Design the joint at the foot of a drone's landing leg, where the strut meets the front and rear skids. All three axes meet at one point, which is your origin, with z up along the strut.

The strut is a carbon tube, 15 mm outside and 13 mm bore, whose end stands at z = 11. Both skids are carbon tubes, 14 mm outside and 12 mm bore, and start 8 mm from the origin. They lie in the plane square to the strut. One runs forward and one aft, each swept 7° toward the aircraft's middle.

A foot pad sits on each skid, 77.5 mm from the origin. In a 6 g landing one pad takes 25 N upward. The tubes are glued. Expect wet grass, grit and sun, and 2,000 pieces a year.

All three tubes are plugged from inside, so the joint stays as slim as they are. It is moulded in PA6-GF30, in two halves that part in the skids' plane.

That parting settles the plugs. A core can follow the strut's axis, so the strut's plug, 22 mm long, is hollow, with walls of 1.4 mm or more behind its lead-in. No core can enter the skids' plugs without side action. They are 19 mm long and shaped as a cross of two 2.6 mm webs with discs along it, which avoids thick plastic.

The skid plug's root is the weakest place: 25 N x 69.5 mm = 1,740 N·mm on a section modulus of about 60 mm³ gives 29 MPa, well within the material.

Plugs are 0.1 mm under the bores for glue, and taper by 0.6°. A round underside, about 3 mm thick below the core, slides over grass.

CAD program (CadQuery, mm):

```python
"""Tee. Joins the strut, along z, to both skids."""

import math
import cadquery as cq

PLAY = 0.2  # the core's radius is less than the bore's by this and SPIGOT_WALL
GLUE = 0.1  # a plug's diameter is this much under its bore
RIB = 1.6
DRAFT = 1.0
LEAST_DRAFT = 0.6
SKID_SWEEP = 7.0
STRUT_D = 15.0
STRUT_BORE = 13.0
STRUT_FROM = 11.0
STRUT_SPIGOT = 22.0
SKID_SPIGOT = 19.0
SPIGOT_WALL = 1.5
SPIGOT_WEB = 2.6
SPIGOT_BAY = 6.0
SKID_D = 14.0
SKID_BORE = 12.0
SKID_FROM = 8.0


def lean(height, draft=DRAFT):
    """How far a drafted wall leans over that height."""
    return abs(height) * math.tan(math.radians(draft))


def round_ended(radius, top_radius, height):
    """A drafted round pin up from z = 0, with a half ball below."""
    middle = radius * math.sqrt(0.5)
    return (
        cq.Workplane("XZ")
        .moveTo(0, -radius)
        .threePointArc((middle, -middle), (radius, 0))
        .lineTo(top_radius, height)
        .lineTo(0, height)
        .close()
        .revolve(360, (0, 0, 0), (0, 1, 0))
    )


def spigot(bore, start, length):
    """It is glued into a carbon tube of that bore: tapered, with a lead-in."""
    root, end = (bore - GLUE) / 2, start + length
    tip = root - lean(length, LEAST_DRAFT)
    return (
        cq.Workplane("XZ")
        .polyline([(0, start), (root, start), (tip, end - 0.5), (tip - 0.5, end), (0, end)])
        .close()
        .revolve(360, (0, 0, 0), (0, 1, 0))
    )


def ribbed_spigot(bore, start, length):
    """For a spigot that no core can enter: the mould's halves part along x, and leave a cross of two webs with discs along it."""
    bays = round(length / SPIGOT_BAY)
    pitch = length / bays
    depth = bore - SPIGOT_WEB / 2
    windows = (
        cq.Sketch()
        .rarray(bore + SPIGOT_WEB / 2, pitch, 2, bays)
        .rect(depth, pitch - RIB)
        .reset()
        .vertices()
        .fillet(0.8)
    )
    pockets = (
        cq.Workplane("YZ", origin=(SPIGOT_WEB / 2, 0, start + (length - RIB) / 2))
        .placeSketch(windows)
        .extrude(depth, taper=-DRAFT)
    )
    return spigot(bore, start, length).cut(pockets).cut(pockets.mirror("YZ"))


def spigot_core(bore, mouth):
    """A tapered pin with a round end, whose middle lies at the origin."""
    radius = bore / 2 - (SPIGOT_WALL + PLAY)
    return round_ended(radius - lean(mouth, LEAST_DRAFT), radius, mouth)


tee = round_ended(STRUT_D / 2, STRUT_D / 2 - lean(STRUT_FROM, LEAST_DRAFT), STRUT_FROM)
tee = tee.union(spigot(STRUT_BORE, STRUT_FROM, STRUT_SPIGOT))

skid = (
    cq.Workplane("XY")
    .circle(SKID_D / 2)
    .extrude(SKID_FROM)
    .union(ribbed_spigot(SKID_BORE, SKID_FROM, SKID_SPIGOT))
)
for s in (1, -1):
    tee = tee.union(
        skid.rotate((0, 0, 0), (0, 1, 0), s * 90).rotate((0, 0, 0), (0, 0, 1), -s * SKID_SWEEP)
    )

result = tee.cut(spigot_core(STRUT_BORE, STRUT_FROM + STRUT_SPIGOT))
```
